Design the link between a prosthetic finger's middle joint and its fingertip. Datum: the joint's axis; up is toward the tip, front is the pad's side.

- It straddles the first phalanx, which is 11.8 mm wide over its bushes. A soft tongue on the phalanx reaches 7.8 up between the cheeks.
- The joint pin is 3 mm, with 4.8 mm heads that seat 15 mm apart.
- Two springs, 0.8 mm thick and 6.43 to either side, pull on studs with 1.6 mm shanks, 1.8 in front and 5.6 up. Their eyes are 3.6 mm across.
- The fingertip's core has a 3.5 mm socket, from 11.5 to 17.8 up, and a 1 mm cross pin at 15.
- The joint bends from 30° to 126°. The phalanx's front face lies 7.1 mm in front of the axis.

Worst case: 50 N on the pad, 33 up, with 190 N in each spring. Wet use. 1,200 a year.

The fingertip's whole load passes through a peg that fits a 3.5 mm socket, and that settles the material. At its root, 11.5 mm up, 50 N gives 50 × 21.5 = 1,075 N mm. On a diameter of 3.46 mm that is about 264 MPa: too much for common aluminium with any margin, but about half the yield of 7075-T6. Peg and fork are milled as one piece and anodised.

The cheeks are 16.6 mm apart outside. At the pin, pads stand 11.9 mm apart, so the fork runs on the bushes and not on the phalanx. Where the springs pass, recesses thin the cheeks to 1.4 mm. Round seats of 5 mm sink the pin's heads.

The throat ends 8.1 mm up, just past the soft tongue. A bevel on the front lets the joint bend to 131°, so the fork never meets the phalanx within its travel.

The part in OpenSCAD (millimetres):

```openscad
// Finger fork.

$fn = 96;
eps = 0.01;

MODULE = 0.5;
TEETH = 20;
WORM_PITCH_D = 6;
CENTRES = (MODULE * TEETH + WORM_PITCH_D) / 2;
KEEL_Y = -0.9;
CHAMFER = 0.3;
POST_X = [6.9, 8.3];
CRANK = [1.8, 5.6];
STUD_SHANK = 1.6;  // riveted flush; the head shows on the fork's cheek
STUD_SINK = 2.1;
FORK_HALF = POST_X[1];
FORK_INNER = POST_X[0];
FORK_PAD = 5.95;
FORK_EYE_R = 3.3;
FORK_THROAT = 8.1;
FORK_END = 11.5;
FORK_DEPTH = 5;
FORK_SCOOP = [6.2, 10.6];  // a slope on its back runs up to a gable between the two facets
FORK_STOP = 131;  // the bend at which the fork's bevel lies on the phalanx
PIVOT_BORE = 3;
PIVOT_HEAD_D = 4.8;
PIVOT_L = 15;
SPIGOT_D = 3.5;
SPIGOT_END = 17;
CROSS_PIN_D = 1;
CROSS_PIN_Z = 15;
SIDES = [-1, 1];

BEVEL_OFFSET = CENTRES + KEEL_Y;
BEVEL_RUN = [-16, -3];
BEVEL_HALF = FORK_PAD + 0.1;
HEAD_SEAT_X = PIVOT_L / 2;
HEAD_SEAT_D = PIVOT_HEAD_D + 0.2;
SPIGOT_PLAY = 0.04;

function unit(v) = v / norm(v);

// The points of one corner p, rounded to radius r.
function rounded(before, p, after, r) =
    r == 0 ? [p] :
    let (a = unit(before - p),
         b = unit(after - p),
         half = acos(a * b) / 2,
         centre = p + unit(a + b) * r / sin(half),
         first = p + a * r / tan(half) - centre,
         start = atan2(first[1], first[0]),
         sweep = -sign(cross(a, b)) * (180 - 2 * half),
         n = ceil($fn * abs(sweep) / 360))
    [for (i = [0:n]) centre + r * [cos(start + sweep * i / n), sin(start + sweep * i / n)]];

function both_sides(corners) = concat(
    corners,
    [for (i = [len(corners) - 1:-1:0]) [-corners[i][0], corners[i][1], corners[i][2]]]);

// A polygon of corners [u, v, radius].
module outline(corners) {
    n = len(corners);
    p = [for (c = corners) [c[0], c[1]]];
    polygon([for (i = [0:n - 1])
        each rounded(p[(i + n - 1) % n], p[i], p[(i + 1) % n], corners[i][2])]);
}

module oblong(u, v, radius = 0) {
    outline([[u[0], v[0], radius], [u[1], v[0], radius], [u[1], v[1], radius], [u[0], v[1], radius]]);
}

// Drawn in (y, z), reaching half to each side of x = 0.
module side(half) {
    rotate([90, 0, 90]) linear_extrude(height = 2 * half, center = true) children();
}

// Drawn in (x, z), reaching half to each side of y = 0.
module front(half) {
    rotate([90, 0, 0]) linear_extrude(height = 2 * half, center = true) children();
}

// Drawn in (x, z), reaching from y toward +Y.
module recess(y) {
    translate([0, y + FORK_DEPTH, 0]) rotate([90, 0, 0]) linear_extrude(height = FORK_DEPTH) children();
}

// As it is riveted, along Z from the middle of the finger.
module stud_shank() {
    r = STUD_SHANK / 2;
    sink = STUD_SINK / 2;
    rotate_extrude() polygon([
        [0, POST_X[0] - eps], [r, POST_X[0] - eps], [r, POST_X[1] + r - sink],
        [sink + eps, POST_X[1] + eps], [0, POST_X[1] + eps]]);
}

module fork_profile() {
    outline([[-FORK_EYE_R, -FORK_EYE_R, 3.2], [FORK_EYE_R - 0.5, -FORK_EYE_R, 3.2], [FORK_DEPTH, FORK_END, 0],
             [-FORK_DEPTH, FORK_END, 0], [-FORK_DEPTH, FORK_SCOOP[1], 1.5], [-FORK_EYE_R, FORK_SCOOP[0], 6]]);
}

module fork_plan() {
    outline(both_sides([[FORK_HALF, -5, 0], [FORK_HALF, FORK_THROAT + 0.6, 5], [FORK_HALF - 1, FORK_END, 0]]));
}

module fork_facets() {
    outline(both_sides([[3.5, -FORK_DEPTH, 6], [FORK_HALF, -FORK_EYE_R + 0.4, 0], [FORK_HALF, 2 * FORK_DEPTH, 0]]));
}

module fork_mouth() {
    outline(both_sides([[FORK_PAD, -7, 0], [FORK_PAD, 2.2, 0],
                        [FORK_INNER - 0.15, 2.9, 1.1], [FORK_INNER - 0.15, FORK_THROAT, 3.8]]));
}

module fork() {
    difference() {
        intersection() {
            side(FORK_HALF + eps) fork_profile();
            front(2 * FORK_DEPTH) fork_plan();
            linear_extrude(height = 2 * (FORK_END + eps), center = true) fork_facets();
        }
        front(2 * FORK_DEPTH) fork_mouth();
        // the springs pass in front of the pads
        recess(1.95) oblong([-FORK_INNER, FORK_INNER], [-5, 4]);
        // room for their eyes
        recess(-0.3) oblong([-FORK_INNER, FORK_INNER], [2, FORK_THROAT + 0.4], 1.1);
        rotate([FORK_STOP, 0, 0]) side(BEVEL_HALF) oblong([0, BEVEL_OFFSET], BEVEL_RUN);
    }
}

module spigot() {
    r = (SPIGOT_D - SPIGOT_PLAY) / 2;
    rotate_extrude() polygon([
        [0, FORK_END - eps], [r, FORK_END - eps], [r, SPIGOT_END - CHAMFER],
        [r - CHAMFER, SPIGOT_END], [0, SPIGOT_END]]);
}

difference() {
    union() {
        fork();
        spigot();
    }
    side(FORK_HALF + eps) circle(d = PIVOT_BORE);
    side(FORK_HALF + eps) translate([0, CROSS_PIN_Z]) circle(d = CROSS_PIN_D);
    for (s = SIDES) {
        translate([0, CRANK[0], CRANK[1]]) rotate([0, s * 90, 0]) stud_shank();
        rotate([0, s * 90, 0]) translate([0, 0, HEAD_SEAT_X]) cylinder(d = HEAD_SEAT_D, h = 2);
    }
}
```
